Two of these carry an anchor winch's drum on its shaft, so 500 a year.

The shaft is a 25.4 mm bright stainless bar. The drum's steel tube has a 33 mm seat at each end, which runs in to a ledge 25.25 mm from the tube's end face. A groove of 34 mm diameter lies from 2.0 to 4.5 mm from that face. The bush goes in from the end and must stay there without screws or glue.

While hauling, drum and shaft turn together, and one bush may carry nearly the whole 4 kN rope pull without sliding. It slides only when the anchor falls, under the weight of drum and anchor, a few hundred newtons. It will be soaked in salt water for weeks and then left dry. Nobody will grease it.

Nylon PA6 runs on wet stainless without grease and doesn't corrode. At 500 a year it is turned from rod, since a mould wouldn't pay.

The bush is 23 mm long. At the full 4 kN, over the 21.4 mm left between the bore's chamfers, the pressure is 4,000 / (21.4 x 25.4) = 7.4 MPa, and that load doesn't slide.

Nylon swells, and pressing it in closes the bore. The bore is therefore 26.1 mm, 0.7 mm over the shaft, of which about 0.2 mm should remain when soaked. A close dry fit would seize.

The body is 33.1 mm, 0.1 mm tight in its seat. A 33.6 mm barb at the outer end snaps into the groove, with its square back facing out. The leading end has a 0.8 mm chamfer to start it in the seat, and the bore is chamfered at both ends for the shaft.

CAD program (CadQuery, mm):

```python
"""Drum bush. Its outer end is at z = 0, which lies 2.25 mm inside the tube's end face, and z runs into the tube."""

import cadquery as cq

BUSH_D, BUSH_L, BUSH_PLAY, NYLON_GRIP = 33, 23, 0.7, 0.1  # pressed in and soaked, the nylon keeps 0.2 of its play
BARB = 0.3
BARB_L = 2
BARB_LEAD = 1.5
BAR_D = 25.4


def make_barb(hole, length=BARB_L):
    """Snaps into a groove inside a hole: a square back at z = 0, and a lead-in at the top."""
    return (
        cq.Workplane("XZ")
        .polyline([
            (0, 0),
            (hole / 2 + BARB, 0),
            (hole / 2 + BARB, length - BARB_LEAD),
            (hole / 2 - BARB, length),
            (0, length),
        ])
        .close()
        .revolve(360, (0, 0), (0, 1))
    )


bush = (
    cq.Workplane("XY")
    .circle((BUSH_D + NYLON_GRIP) / 2)
    .extrude(BUSH_L)
    .union(make_barb(BUSH_D))
    .faces(">Z")
    .workplane()
    .hole(BAR_D + BUSH_PLAY)
)
bush = bush.faces(">Z").edges().chamfer(0.8)
bush = bush.faces("<Z").edges(cq.selectors.RadiusNthSelector(0)).chamfer(0.8)

result = bush
```
